- The working surface of a robot vacuum's roller: it beats and sweeps dirt into a central suction throat.
- Datum: the core's bearing end, distances along the axis.
- Core: glass-filled PA6, 146 mm long, tapering from 20 to 16.9 mm diameter.
- The throat is centred at 77 mm.
- The housing round the roller has an inner radius of 20.5 mm. The floor is 19 mm from the axis.
- Two guard bars, 2 mm wide, cross below the roller at 52 and 102 mm. Their inner faces are 13.5 mm from the axis.
- About 1,190 rpm, clockwise seen from the bearing end, with 0.055 Nm to sweep with and 0.25 Nm in a jam.
- Grit, hair, hard floors and short carpet; the owner pulls hair off it.
- 100,000 a year.

Natural rubber resists tearing and wear. It is pressed and cured directly round the core. The core is smooth and round, and rubber does not bond to nylon by itself, so the core must first be coated with a rubber-to-nylon bonding agent. Then the sleeve cannot slip as a pushed-on tube could.

The body is 24.8 mm in diameter, which leaves 2.4 to 3.9 mm of rubber over the tapered core. Four vanes reach a radius of 19 mm, just to the floor and 1.5 mm short of the housing. Each thins from 2.0 mm at the root to 1.2 mm at the tip, so it bends over grit and still beats carpet. The rated torque gives 0.055 / 0.019 = 2.9 N at the tips.

The vanes form a chevron with its point at 77 mm, opposite the throat, and twist 35° toward each end, clockwise seen from the bearing end. So the ends lead as the roller turns, and that moves dirt to the middle.

Notches 4 mm wide at 52 and 102 mm let the guard bars pass with 1 mm each side. The mould parts along the axis, and the soft vanes strip out of it.

The part in build123d (millimetres):

```python
"""Roller sleeve. Four rubber vanes in a chevron that sweeps dirt to the throat, notched for the guard's bars."""

from math import radians, tan
from build123d import *

DRAFT = 0.6                      # degrees; here it only tapers the core
LEAN = tan(radians(DRAFT))
SIDES = (1, -1)                  # along the axis, either way from the throat
ROLLER_R = 19
ROLLER_L = 146
ROLLER_END = -77
GUARD_BAR_X = 25


def poly(*points, r=0):
    with BuildSketch() as sketch:
        Polygon(*points, align=None)
        if r:
            fillet(sketch.vertices(), r)
    return sketch.face()


def post(u, v, d, a, b, draft=DRAFT, axis="Z"):
    """A round post of diameter d at level a, narrowing toward b."""
    start = {"X": (a, u, v), "Y": (u, a, v), "Z": (u, v, a)}[axis]
    plane = Plane(start, z_dir=[(1 if b > a else -1) * (axis == k) for k in "XYZ"])
    if not draft:
        return Solid.make_cylinder(d / 2, abs(b - a), plane)
    return Solid.make_cone(d / 2, d / 2 - abs(b - a) * tan(radians(draft)), abs(b - a), plane)


def rod(u, v, d, a, b, axis="Z"):
    return post(u, v, d, a, b, 0, axis)


def turned(*profile, start=90, angle=360):
    """A profile of (r, z) revolved about z."""
    return Solid.revolve(Rot(0, 0, start) * (Plane.XZ * poly(*profile)), angle, Axis.Z)


def cut(*tools):
    add(list(tools), mode=Mode.SUBTRACT)


def core_profile():
    return [(0, 0), (10, 0), (10 - ROLLER_L * LEAN, ROLLER_L), (0, ROLLER_L)]


middle, vanes, twist = -ROLLER_END, 4, 35
with BuildPart() as part:
    add(rod(0, 0, 24.8, 1, ROLLER_L - 1))
    for end in (1.5, ROLLER_L - 1.5):
        steps = [Pos(0, 0, middle + (end - middle) * k / 3) * Rot(0, 0, twist * k / 3) * poly((10.5, -1.1), (ROLLER_R - 0.02, -0.6), (ROLLER_R - 0.02, 0.6), (10.5, 1.1)).outer_wire() for k in range(4)]
        add([Rot(0, 0, 30 + k * 360 / vanes) * Solid.make_loft(steps) for k in range(vanes)])
    cut(turned(*core_profile()), *[rod(0, 0, 44, middle + s * GUARD_BAR_X - 2, middle + s * GUARD_BAR_X + 2) - rod(0, 0, 25.4, 0, ROLLER_L) for s in SIDES])

result = part.part
```
